A foam mat filters the cooling air of a compressor. It lies on the outside of a steel wall and must be held there, yet come out upwards for washing. Your piece is the cross member of the grid that holds it; four sit one above the other.

Take the wall's outer face and the mat's middle as datum. The mat is 320 mm wide and 12 thick, and should be pressed to 10. The wall is 2 mm thick, with 3.5 mm holes at ±162. Push-on clips grip behind it and need 5 mm to hold.

Six upright 3 mm steel wires cross its front and are fixed to it at ±30.5, ±91.5 and ±152.5. Two more stand against the wall and are fixed to the outside of the member's ends.

The place is damp and gets knocked by brooms. Yearly need: 6,000.

One bent wire can be both the bar across the mat and its own fixing. It is 3 mm mild steel S235, the same thickness as the uprights, which suits cross-wire welding. The grid is zinc plated after welding, so the welds are covered too.

The wire forms a wide U, 324 mm between the legs' centres. The legs stand 321 mm apart inside, so the mat has 0.5 mm at each side.

The legs are 21 mm long from the bar's centre line. With the bar's inner side 10 mm off the wall, they end 7.5 mm behind it, enough for the clips.

The bends have a 6 mm radius on the centre line. The bar is then straight out to ±156 mm, past the outermost upright at ±152.5, and the legs are straight again where the wires beside the wall touch them.

The model, in OpenSCAD:

```openscad
// Grid bow. The origin is the middle of the bar, on its centre line, 11.5 mm in front of the wall's outer face; y points to the wall.

$fn = 96;

WIRE_D = 3;
WIRE_R = 6;
BOW_SPAN = 324;
BOW_LEG = 21;

eps = 0.01;

module leg() {
    translate([BOW_SPAN / 2, WIRE_R - eps, 0])
        rotate([-90, 0, 0])
            cylinder(d = WIRE_D, h = BOW_LEG - WIRE_R + eps);
}

module bend() {
    translate([BOW_SPAN / 2 - WIRE_R, WIRE_R, 0])
        rotate([0, 0, -90])
            rotate_extrude(angle = 90)
                translate([WIRE_R, 0])
                    circle(d = WIRE_D);
}

module span() {
    rotate([0, 90, 0])
        cylinder(d = WIRE_D, h = BOW_SPAN - 2 * WIRE_R + 2 * eps, center = true);
}

union() {
    span();
    for (side = [0, 1])
        mirror([side, 0, 0]) {
            bend();
            leg();
        }
}
```
